- It holds a toy dragon's left wing and rocks it 30° in all.
- Datum: the middle of its pivot, a 4 mm steel dowel that runs fore and aft. "Out" is along the wing.
- Two ribs of the body hold the dowel, their faces 26.4 mm apart. The window above is 24.8 mm long.
- The wing's tenon is 16 x 4.4 mm and ends 6.6 mm out. A barb on its rear edge stands out 0.85 mm, with its shoulder 9 mm out.
- A torsion spring drives it: coils 7.2 mm across and 8.2 mm long round the dowel. Its straight 1.2 mm anchor runs out to 9 mm, 3 mm inboard of the axis and 3.5 mm ahead of the middle. The mirror-image right socket takes the same spring turned half round.
- Torque when forced: 0.19 N m.
- Hand assembly, 100,000 a year.

Spring and wing both want the middle of the pivot, so they are stacked. The coils sit in a gap 8.6 mm long between two knuckles. The wing's mortise starts 6.2 mm out, above a bridge about 2 mm thick.

The knuckles end 13 mm either side of the middle, which leaves 0.2 mm to each rib. Their bores are 4.2 mm at the narrowest and open outward for draft, with chamfers that lead the dowel in.

The mortise is 4.7 x 16.3 mm, in a block 11 mm wide and 24 mm long that passes the window. An opening in its rear end, up to 9.1 mm out, takes the barb and lets it be released. Grooves 1.4 mm wide hold the anchor. There are two, ahead of the middle and behind it, so that the mirrored part can use the same spring.

Beside a groove 1.8 mm of wall remains, and about 1 mm at the notches near the mouth. The part is moulded in ABS, parted square to the dowel, with one slide for the mortise and one for the gap.

The part in CadQuery (millimetres):

```python
"""Left wing socket."""

import math
import cadquery as cq

RIB_DRAFT = 0.6
DRAFT = 3
RUN = 0.1
LEAD = 0.3
LEVER_WIRE = 1.2
LEVER_COIL = 6
LEVER_SPAN = 7
PIVOT_D = 4
WING_HALF = 2.2
TENON_HALF = 8
TENON_END = 6.6
SOCKET_HALF, SOCKET_LONG, SOCKET_TOP = 5.5, 12, 17
SOCKET_HUB = 3.7
SOCKET_HUB_L = 13
SOCKET_GAP = 4.3


def slope(degrees):
    return math.tan(math.radians(degrees))


def outline(corners, y, inset=0):
    """The (x, z) outline at y, counterclockwise from a sharp corner, moved in by inset; a third number rounds a corner."""
    flat = [cq.Vector(c[0], c[1]) for c in corners]
    n = len(flat)
    ways = [(flat[(k + 1) % n] - flat[k]).normalized() for k in range(n)]
    inward = [cq.Vector(-w.y, w.x) for w in ways]
    points = [
        p + (inward[k - 1] + inward[k]) * (inset / (1 + inward[k - 1].dot(inward[k])))
        for k, p in enumerate(flat)
    ]
    wire = cq.Workplane("XZ", origin=(0, y, 0)).moveTo(points[0].x, points[0].y)
    for k in range(1, n):
        a, b, c = points[k - 1], points[k], points[(k + 1) % n]
        if len(corners[k]) == 3:
            # each rounding takes a fixed share of its two sides
            before = corners[k][2] / (flat[k - 1] - flat[k]).Length
            after = corners[k][2] / (flat[(k + 1) % n] - flat[k]).Length
            start = b + (a - b) * before
            wire = wire.lineTo(start.x, start.y).bezier([b, b + (c - b) * after], includeCurrent=True)
        else:
            wire = wire.lineTo(b.x, b.y)
    return wire.close().val()


def blade(corners, half_length, draft=RIB_DRAFT):
    """A plate that is drafted both ways from a parting at the middle."""
    inset = half_length * slope(draft)
    return cq.Workplane(obj=cq.Solid.makeLoft(
        [outline(corners, -half_length, inset), outline(corners, 0), outline(corners, half_length, inset)],
        True,
    ))


def spindle(d, draft=RIB_DRAFT):
    """A round along y of diameter d at the middle, narrowing toward both ends by the draft."""
    end = d / 2 - SOCKET_HUB_L * slope(draft)
    return (
        cq.Workplane("XY")
        .polyline([(0, -SOCKET_HUB_L), (end, -SOCKET_HUB_L), (d / 2, 0), (end, SOCKET_HUB_L), (0, SOCKET_HUB_L)])
        .close()
        .revolve(360, (0, 0), (0, 1))
    )


def pocket(u0, v0, u1, v1, floor, mouth, draft=0.5, plane="XY"):
    """A rectangular pocket, sized at its floor and widening to its mouth by the draft."""
    grow = 2 * abs(mouth - floor) * slope(draft)
    return (
        cq.Workplane(plane)
        .workplane(offset=mouth)
        .center((u0 + u1) / 2, (v0 + v1) / 2)
        .rect(u1 - u0 + grow, v1 - v0 + grow)
        .extrude(floor - mouth, taper=draft)
    )


def socket_pockets():
    """The mortise for the wing with two grooves for the lever spring's anchor, and a notch in each flank."""
    mortise = pocket(-WING_HALF - 0.15, -TENON_HALF - 0.15, WING_HALF + 0.15, TENON_HALF + 0.15, TENON_END - 0.4, SOCKET_TOP + 5)
    half = LEVER_WIRE / 2 + RUN
    grooves = [
        pocket(-LEVER_COIL / 2 - half, y - half, -LEVER_COIL / 2 + half, y + half, SOCKET_GAP, SOCKET_TOP + 5)
        for y in (-LEVER_SPAN / 2, LEVER_SPAN / 2)
    ]
    notch = pocket(SOCKET_HALF - 0.7, -5, 8, 7, SOCKET_TOP - 2.5, SOCKET_TOP + 5, DRAFT)
    return [mortise, *grooves, notch, notch.mirror("YZ")]


def socket_gap():
    """The room for the lever spring between the knuckles."""
    return pocket(-8, -SOCKET_GAP, 8, SOCKET_GAP, SOCKET_GAP, -9)


def make_left_wing_socket():
    """About its dowel; the wing stands along +z."""
    socket = blade(
        [(2.4, 2), (SOCKET_HALF, 6.5, 1), (SOCKET_HALF, SOCKET_TOP, 0.8), (-SOCKET_HALF, SOCKET_TOP, 0.8), (-SOCKET_HALF, 4, 0.5), (-2.4, 1.6)],
        SOCKET_LONG,
    )
    socket = socket.union(spindle(2 * SOCKET_HUB))
    for tool in [*socket_pockets(), socket_gap()]:
        socket = socket.cut(tool)
    socket = socket.cut(spindle(PIVOT_D + RUN, -RIB_DRAFT))

    mouth = PIVOT_D / 2 + RUN + LEAD
    lead = (
        cq.Workplane("XY")
        .polyline([
            (0, SOCKET_HUB_L),
            (mouth, SOCKET_HUB_L),
            (mouth - 2 * LEAD, SOCKET_HUB_L - 2 * LEAD),
            (0, SOCKET_HUB_L - 2 * LEAD),
        ])
        .close()
        .revolve(360, (0, 0), (0, 1))
    )
    socket = socket.cut(lead).cut(lead.mirror("XZ"))

    # the window for the catch
    window = pocket(-WING_HALF - 0.4, TENON_END - 0.4, WING_HALF + 0.4, TENON_END + 2.5, -TENON_HALF, -13, plane="XZ")
    return socket.cut(window)


result = make_left_wing_socket()
```
